Inside each end of a moulded polyurethane bellows sits a part that clamps the bellows' inward lip, 1.3 mm thick with a 30.6 mm hole, airtight onto a flat metal seat. An M6 screw or a hollow M6 air fitting comes through the seat on the same axis and draws it down; the bellows' inner ridges are 32 mm across, and in the tightest place the two facing seats close to 20.6 mm at the centre while tilted 15° to each other. The air goes from -0.8 to 7 bar, bellows must be changeable in the field, and 1,200 of these are used a year.

With 1,200 a year, the piece should come off the lathe complete, so every face is round and the only thread is on its axis. A spigot 30.7 mm across and 1.1 mm high lands on the seat and squeezes the lip by 0.2 mm, however hard the screw is pulled. A rim 0.8 mm thick reaches 3 mm over the lip; it is buttoned in through the stretched hole.

Pressure inside pushes the plate onto its seat and tightens the joint. Vacuum pulls the other way, but with less than 100 N.

From the rim it slopes up to a 19.9 mm hub, well inside the ridges. The hub ends 7 mm above the seat. That gives the M6 thread more than its own diameter, and two facing plates still clear each other by about 4 mm at full tilt. The thread runs through, so a hollow fitting can feed air. Air would also escape along the thread of a plain screw, so screw and fitting both go in with thread sealant, fresh at each change. 7075 keeps the short thread strong through repeated changes.

The part in CadQuery (millimetres):

```python
"""Muscle plate."""

import math
import cadquery as cq

SOFT_GRIP = 0.08
LIP_R = 15.3
LIP_T = 1.3
LIP_GRIP = 3
LIP_SQUEEZE = 0.2
PLATE_HUB = 19.9
PLATE_H = 7
PLATE_RIM = 0.8
PLATE_WEB = 3


def muscle_plate(lip, edge=0.3):
    """Buttoned into a muscle's end. Z is 0 on the seat, where its spigot lands as the lip is squeezed; pressure only presses the spigot harder onto the seat."""
    land, spigot, rim = LIP_T - LIP_SQUEEZE, lip + SOFT_GRIP / 2, lip + LIP_GRIP  # radii
    hub, shoulder = PLATE_HUB / 2, land + PLATE_RIM
    slope = math.atan2(PLATE_WEB - shoulder, rim - hub)
    # half section, with the lead-in chamfers on its outside corners
    outline = [
        (0, 0),
        (spigot - edge, 0),
        (spigot, edge),
        (spigot, land),
        (rim - edge, land),
        (rim, land + edge),
        (rim, shoulder - edge),
        (rim - edge * math.cos(slope), shoulder + edge * math.sin(slope)),
        (hub, PLATE_WEB),
        (hub, PLATE_H - edge),
        (hub - edge, PLATE_H),
        (0, PLATE_H),
    ]
    return (
        cq.Workplane("XZ")
        .polyline(outline)
        .close()
        .revolve(360, (0, 0, 0), (0, 1, 0))
        .faces("<Z")
        .workplane(origin=(0, 0, 0))
        .hole(6)  # tapped M6
    )


result = muscle_plate(LIP_R)
```
